- Houses one station's wiring behind an air block and passes its neighbours' leads along x. Stations repeat every 25 mm; clamping force must bypass this part.
- Datum: joining face x = 0, block's end y = 0, valve face z = 0; the part lies at y < 0. Keep z below 10 free for the valve; a panel lies at z = 58.
- Block: key 12 wide, z 18.5 to 47, 1.5 proud. Two 10 mm wide mouths, z 12.5–15 and 52.5–55, run under bridges 3.5 thick.
- Cover, 2 mm thick outside y = -36: two eyes, bore 3.0, within 3 mm of each side, axis y -35.5, z 55.5. Sprung bead at y -29.8, z 17, with a 55° holding face. Tongue z 13.35–14.55, reaching y -33.8.
- Socket, centred x 12.5, y -27: body 17.6 × 4.4, flange top at z 10.5, snap barb at z 16.85 catching toward the block from y -21.95.
- UL 94 V-0. 50,000 yearly.

The leads of a whole row pass through, so the room is open on both sides and toward the cover. I mould it in V0 polycarbonate, tough enough for snap hooks. The room is drafted 0.6° from both sides, so the two mould halves meet in its middle.

At 24.7 mm wide it stands 0.15 mm back from each joining face, and the clamping force passes it by. Pegs of 1.8 mm on one side enter 2.0 mm holes in the next duct, both with lead-ins.

A pocket fits over the block's key. Two hooks, 9 wide and 1.6 thick at the root, snap behind the bridges. Notches 5 mm deep let them flex along 8.8 mm: 1.5 × 1.6 × 0.55/8.8² gives 1.7% strain.

The floor is 6 mm deep to hold the socket, and is cored from below to 2 mm. It carries a ridge for the cover's bead and an end groove for its tongue. The pivots are 2.8 mm, on lugs, with a ledge that stops the cover at 135°.

The model, in build123d:

```python
"""Duct."""

from math import cos, radians, sin, tan
from build123d import *

W = 25
H = 58
MID = W / 2
STEP_Z = 10.5
BRIDGE_Y = 3.5
BRIDGE_Z = (12.5, 55)
KEY_W, KEY_H, KEY_Z = 12, 1.5, (18.5, 47)  # key that locates the duct
DUCT_L, WALL, FLOOR_Z, ROOF_Z, PLAY, DRAFT = 38, 1.7, 16.5, 56, 0.2, 0.6
INSET = 0.15  # duct and cover stand back from both joining faces, so that the stack closes metal to metal
COVER_T, COVER_OPEN = 2, 135
COVER_Y = COVER_T - DUCT_L  # inner face
PIVOT_D = 2.8
EYE_R = 2.5
EYE_W = 3
LUG_W = 2.1
LIP_R = 4.2
PIVOT = (EYE_R - DUCT_L, H - EYE_R)
LUG_X = EYE_W + PLAY + LUG_W
NOTCH_W, NOTCH_L, NOTCH_Z = KEY_W + 2 * PLAY, 5, (15.3, 50.7)
LABEL_Y, LABEL_W, LABEL_DEPTH = (-31.3, -7.5), 12, 0.9
END_GROOVE_Y, END_GROOVE_Z, EDGE_PIT = -33.2, (13, 14.7), (-4.2, -2.4, 11.3, 12.9)
PEGS, PEG_HOLE = [(-6, 55), (-19, 14.3)], 2
PEG_BOSS_Y, PEG_BOSS_Z, EDGE_W = -8.1, 52.9, 4.5  # 1 mm of wall round the upper hole
PEG_D, PEG_L, PEG_LEAD = PEG_HOLE - PLAY, 2, 0.4  # pegs on the back enter the next duct
HOOK_W, HOOK_T, HOOK_BARB, HOOKS = 9, 1.5, 0.6, [(BRIDGE_Z[0] + 0.1, -1), (BRIDGE_Z[1] - 0.1, 1)]  # outer face and way of each barb
FLOOR_POCKET = [(2, -16.3), (5.2, -16.3), (5.2, -20.2), (21, -20.2), (21, -23), (23.3, -23), (23.3, -1.8), (20.5, -1.8), (20.5, -6.6), (4.5, -6.6), (4.5, -1.8),
                (2, -1.8)]
FLOOR_PITS = [(1.8, 4, -23.7, -21.5), (1.8, W - 1.8, -31.9, -30.6)]  # core the floor round the socket
CORNER_POCKET = (1.6, 4.7, 54.3, 56.4)
PRY_W, PRY_L, PRY_H = 8, 1.5, 1.3  # takes a fingernail or screwdriver behind the cover's edge
CATCH_W = 6
CATCH_ANGLE = 55
CATCH_PRELOAD = 0.14
BEAD_Y, BEAD_Z, RIDGE_Z, RIDGE_RAMP = -29.8, 17, 17.7, 4
SOCKET_Y = -27
SOCKET_L = 17.6
SOCKET_W = 4.4
TAB_ROOM_Y = -21.8
TAB_ROOM_W = 13.6
MIDDLE = Plane.YZ.offset(MID)


def outline(corners, r=1):
    """A polygon with round corners; a third number is that corner's own radius."""
    with BuildSketch() as s:
        Polygon(*[c[:2] for c in corners], align=None)
        for u, v, radius in ((*c, r)[:3] for c in corners):
            if radius:
                fillet(s.vertices().sort_by_distance((u, v, 0))[0], radius)
    return s.sketch


def window(u0, u1, v0, v1, r=1, bosses=(), boss_r=0):
    """A rectangle with round corners that keeps clear of round bosses."""
    with BuildSketch() as s:
        with Locations((u0, v0)):
            Rectangle(u1 - u0, v1 - v0, align=Align.MIN)
        for at in bosses:
            with Locations(at):
                Circle(boss_r, mode=Mode.SUBTRACT)
        if r:
            fillet(s.vertices(), r)
    return s.sketch


def disc(at, d):
    return Pos(at) * Face(Wire.make_circle(d / 2))


def core(plane, sketch, depth, angle, r=0):
    """A sketch sunk from a plane with draft, and with radius r at its floor."""
    with BuildPart() as p:
        extrude(sketch, amount=depth, dir=(0, 0, 1))
        if angle:
            draft(p.faces().sort_by(Axis.Z)[1:-1], Plane.XY, angle)
        if r:
            fillet(p.faces().sort_by(Axis.Z)[-1].edges(), r)
    return plane * p.part


def block(x0, x1, y0, y1, z0, z1):
    return Solid.make_box(x1 - x0, y1 - y0, z1 - z0, Plane((x0, y0, z0)))


def across(width, centre=MID):
    """From and to of a centred width."""
    return centre - width / 2, centre + width / 2


def down_from(z):
    """A plane that looks down, sketched in y and x."""
    return Plane((0, 0, z), x_dir=(0, 1, 0), z_dir=(0, 0, -1))


def along_from(y):
    """A plane that looks along +y, toward the block, sketched in z and x."""
    return Plane((0, y, 0), x_dir=(0, 0, 1), z_dir=(0, 1, 0))


def duct_key(play=0):
    return core(Plane.XZ, window(*across(KEY_W + 2 * play), KEY_Z[0] - play, KEY_Z[1] + play), KEY_H + 2 * play, 3)


def duct_room(wall, corner_z, depth):
    """The wiring room, drafted from the joining edge; it runs round the hinge lip and the floor's grooved end."""
    lip_y, lip_z, out, end = PIVOT[0] + LIP_R, PIVOT[1] - LIP_R, -DUCT_L - 2, COVER_Y + 0.15
    low, high = END_GROOVE_Z
    corners = [(-wall, FLOOR_Z), (-wall, corner_z, 1.2), (PEG_BOSS_Y, corner_z, 1.9), (PEG_BOSS_Y, ROOF_Z, 0.9), (lip_y, ROOF_Z, 0.5), (lip_y, lip_z, 4),
               (out, lip_z), (out, 0), (end, 0), (end, low), (END_GROOVE_Y, low, 0.8), (END_GROOVE_Y, high, 0.8), (end, high), (end, FLOOR_Z)]
    return core(Plane.YZ, outline(corners, 0), depth, DRAFT)


def hinge_trough():
    """The hollow of the hinge lip, drafted from both edges."""
    (y, z), r = PIVOT, EYE_R + 0.35
    half = core(Plane.YZ, outline([(y + r, H + 1), (y - 4, H + 1), (y - 4, z - 6), (y, z - 6), (y, z - r), (y + r, z - r, r - 0.05)], 0), MID, DRAFT)
    return half + half.mirror(MIDDLE)


def duct_top_cores():
    """The label recess and the notch round the upper hook."""
    return [core(down_from(H), window(*LABEL_Y, *across(LABEL_W), 0.3), LABEL_DEPTH, 3),
            core(down_from(H), window(-NOTCH_L, 2, *across(NOTCH_W), 0.3), H - NOTCH_Z[1], 1)]


def duct_floor_cores():
    """The socket's stepped opening, the floor's pocket and pits, the prying notch and the notch round the lower hook."""
    face, high = Plane.XY.offset(STEP_Z), FLOOR_Z - STEP_Z
    (x0, x1), (x2, x3), (y0, y1) = across(SOCKET_L + 2 * PLAY), across(TAB_ROOM_W), across(SOCKET_W + PLAY, SOCKET_Y)
    opening = outline([(x0, y0, 1.6), (x1, y0, 1.6), (x1, y1), (x3, y1), (x3, TAB_ROOM_Y), (x2, TAB_ROOM_Y), (x2, y1), (x0, y1)], 0.2)
    return [core(face, opening, high + 0.3, DRAFT), core(face, outline(FLOOR_POCKET, 0.8), high - 2, 1, 0.5), *[core(face, window(*pit, 0.5), high - 2, 1) for pit in FLOOR_PITS],
            core(face, window(*across(PRY_W), COVER_Y - 1, COVER_Y + PRY_L, 0.5), PRY_H, 3), core(face, window(*across(NOTCH_W), -NOTCH_L, 2, 0.3), NOTCH_Z[0] - STEP_Z, 1)]


def duct_end_pockets():
    pocket = core(Plane.XZ, window(*CORNER_POCKET, 0.5), NOTCH_L - 1.3, 1)
    return [duct_key(0.1), pocket, pocket.mirror(MIDDLE)]


def catch_slope(z):
    """The y of the bead's holding face at that height."""
    return BEAD_Y - (z - BEAD_Z) / tan(radians(CATCH_ANGLE))


y, z = PIVOT
root, barb, tip = -NOTCH_L - 0.5, BRIDGE_Y + 0.3, BRIDGE_Y + 2.8
hook = [(root, 0), (barb, 0), (barb, HOOK_BARB), (barb + 0.6, HOOK_BARB), (tip, -0.1), (tip, 0.05 - HOOK_T), (root, -0.1 - HOOK_T)]
hook_taper = core(along_from(root), window(STEP_Z, H, *across(HOOK_W), 0), tip - root + 1, DRAFT)
with BuildPart() as p:
    add(block(INSET, W - INSET, COVER_Y, 0, STEP_Z, H))
    for room in duct_room(WALL, PEG_BOSS_Z, EDGE_W), duct_room(WALL + KEY_H + 0.1, NOTCH_Z[1] - WALL, MID):
        add([room, room.mirror(MIDDLE)], mode=Mode.SUBTRACT)
    add([*duct_top_cores(), *duct_floor_cores(), *duct_end_pockets(), hinge_trough()], mode=Mode.SUBTRACT)
    # two pivots, each on a lug
    pivot = core(Plane.YZ, disc(PIVOT, PIVOT_D), LUG_X - INSET - 0.1, DRAFT).mirror(Plane.YZ.offset(LUG_X / 2))
    pivot += block(LUG_X - LUG_W, LUG_X, y + PLAY, y + 3, z - 3, z - PLAY)
    add([pivot, pivot.mirror(MIDDLE)])
    # ledge that stops the open cover; forced further, the eyes slip off their pivots
    near, far = [(y + r * sin(radians(COVER_OPEN)), z + r * cos(radians(COVER_OPEN))) for r in (1.7, 3.5)]
    with BuildSketch(MIDDLE):
        Polygon((y + PLAY, near[1]), (y + PLAY, z - 3), (far[0], z - 3), far, near, align=None)
    extrude(amount=MID - LUG_X, both=True)
    # snap hooks
    for face_z, way in HOOKS:
        add(core(Plane.YZ, outline([(u, face_z + way * v) for u, v in hook], 0), W, 0) & hook_taper)
    # ridge for the cover's catch
    with BuildSketch(MIDDLE):
        crest, foot = catch_slope(RIDGE_Z - CATCH_PRELOAD), catch_slope(FLOOR_Z - CATCH_PRELOAD)
        add(outline([(crest - RIDGE_RAMP, FLOOR_Z), (foot, FLOOR_Z), (crest, RIDGE_Z, 0.2)], 0))
    extrude(amount=CATCH_W / 2, both=True)
    # holes in the joining edge, pegs on the back, both with a lead-in
    for at in PEGS:
        add(core(Plane.YZ, disc(at, PEG_HOLE), PEG_L + 1.5, 1), mode=Mode.SUBTRACT)
        add(core(Plane.YZ, disc(at, PEG_HOLE + 2 * PEG_LEAD), 2 * PEG_LEAD, 45), mode=Mode.SUBTRACT)
        add(core(Plane.YZ.offset(W - INSET), disc(at, PEG_D), PEG_L, 1))
    chamfer(p.edges().group_by(Axis.X)[-1], PEG_LEAD)
    add(core(Plane.YZ, window(*EDGE_PIT, 0.3), 1, 1), mode=Mode.SUBTRACT)

result = p.part
```
